In a wheel hub, three of these gears carry the drive from a central sun to an outer ring. Their centres stand still.

- Sun: 23 teeth. Ring: 115 inner teeth. Both are module 1.5, 20 degrees, 13 mm wide.
- The three centres lie on a radius of 51.75 mm.
- Each gear turns on a 6201 ball bearing (12 x 32 x 10 mm), whose outer ring must turn with the gear and stay put sideways.
- Peak wheel torque is 190 Nm. Shared by three at the ring's 86.25 mm, that is 734 N on a tooth. Ring and sun load opposite flanks, so every tooth bends both ways in each turn.
- 275 rpm at full speed, in grease, with the drive often reversed.
- 2,400 a year.

The neighbours fix the tooth count: (115 - 23)/2 = 46, a pitch circle of 69 mm. The width is mine. At 12 mm, 734 N bends a tooth by about 734/(12 x 1.5 x 0.4) = 102 MPa, modest even for an idler bent both ways. It also leaves 1 mm of the neighbours' 13 mm for axial error.

I take quenched and tempered 42CrMo4. The blank is turned and hobbed, and only the teeth are induction-hardened against wear, which distorts a thin gear less than case hardening throughout. The bearing seat is ground last, so it is round again after the heat.

The seat is 31.98 mm, a light press on the bearing, and 10 mm deep. Behind it a 2 mm shoulder with a 28 mm bore stops the outer ring. The seat's inner corner is a radius of 0.5 mm, so the ring reaches that shoulder: a 6201's own corner may be as small as a 0.6 mm radius, which clears. A 0.5 mm bevel would hold such a ring off by 0.5 - 0.6 x (2 - 1.414) = 0.15 mm. Eight 9 mm holes take out about 48 g and still leave 4.6 mm of rim under the teeth, more than a tooth's depth.

The part in FreeCAD (millimetres):

```python
"""Planet gear."""

from math import acos, cos, degrees, radians, sin, tan

import FreeCAD as App
import Part
from FreeCAD import Vector

PLANET_BEARING = (12, 32, 10)
GRIP = 0.02
MODULE = 1.5
PLANET_TEETH = 46
GEAR_WIDTH = 12
BACKLASH = 0.12


def sind(angle):
    return sin(radians(angle))


def cosd(angle):
    return cos(radians(angle))


def polar(r, angle):
    return Vector(r * cosd(angle), r * sind(angle), 0)


def around(r, count, start=0):
    return [polar(r, start + 360 * k / count) for k in range(count)]


def circles(shape, r, z):
    """The round edges of radius r at height z."""
    return [e for e in shape.Edges if isinstance(e.Curve, Part.Circle)
            and abs(e.Curve.Radius - r) < 1e-4 and abs(e.CenterOfMass.z - z) < 1e-4]


def tooth_flank(module, teeth, inner, outer, play):
    """Points (radius, angle from the tooth's middle) on an involute flank of 20 degrees."""
    pitch = module * teeth / 2
    base = pitch * cosd(20)
    involute = lambda r: degrees(tan(acos(base / r)) - acos(base / r))
    half, start = 90 / teeth - degrees(play / 2 / pitch) + involute(pitch), max(inner, base)
    return [(r, half - involute(r)) for r in (start + (outer - start) * (k / 4) ** 1.5 for k in range(5))]


def toothed_face(module, teeth, play):
    """The gear's outline, with straight tips and roots between the flanks."""
    root = module * (teeth / 2 - 1.25)
    flank = tooth_flank(module, teeth, root, module * (teeth / 2 + 1), play)
    edges = []
    for middle in (360 * k / teeth for k in range(teeth)):
        rising = [polar(r, middle - angle) for r, angle in flank]
        falling = [polar(r, middle + angle) for r, angle in reversed(flank)]
        following = polar(root, middle + 360 / teeth - flank[0][1])
        up, down = Part.BSplineCurve(), Part.BSplineCurve()
        up.interpolate(rising)
        down.interpolate(falling)
        edges += [
            up.toShape(),
            Part.LineSegment(rising[-1], falling[0]).toShape(),
            down.toShape(),
            Part.LineSegment(falling[-1], following).toShape(),
        ]
    return Part.Face(Part.Wire(edges))


SEAT_CORNER = 0.5  # a radius, to clear the bearing's own corner of 0.6 or more
SEAT_R = (PLANET_BEARING[1] - GRIP) / 2
SEAT_DEPTH = PLANET_BEARING[2]
SEAT_CHAMFER = 0.8
SHOULDER_D = 28
PLANET_HOLES, PLANET_HOLE_D = around(23.5, 8), 9

planet = toothed_face(MODULE, PLANET_TEETH, BACKLASH).extrude(Vector(0, 0, GEAR_WIDTH))

# The bearing's seat, and the shoulder that holds it
planet = planet.cut(Part.makeCylinder(SEAT_R, SEAT_DEPTH))
planet = planet.cut(Part.makeCylinder(SHOULDER_D / 2, GEAR_WIDTH))
planet = planet.makeChamfer(SEAT_CHAMFER, circles(planet, SEAT_R, 0))
planet = planet.makeFillet(SEAT_CORNER, circles(planet, SEAT_R, SEAT_DEPTH))

planet = planet.cut([Part.makeCylinder(PLANET_HOLE_D / 2, GEAR_WIDTH, p) for p in PLANET_HOLES])

result = planet
Part.show(result)
```
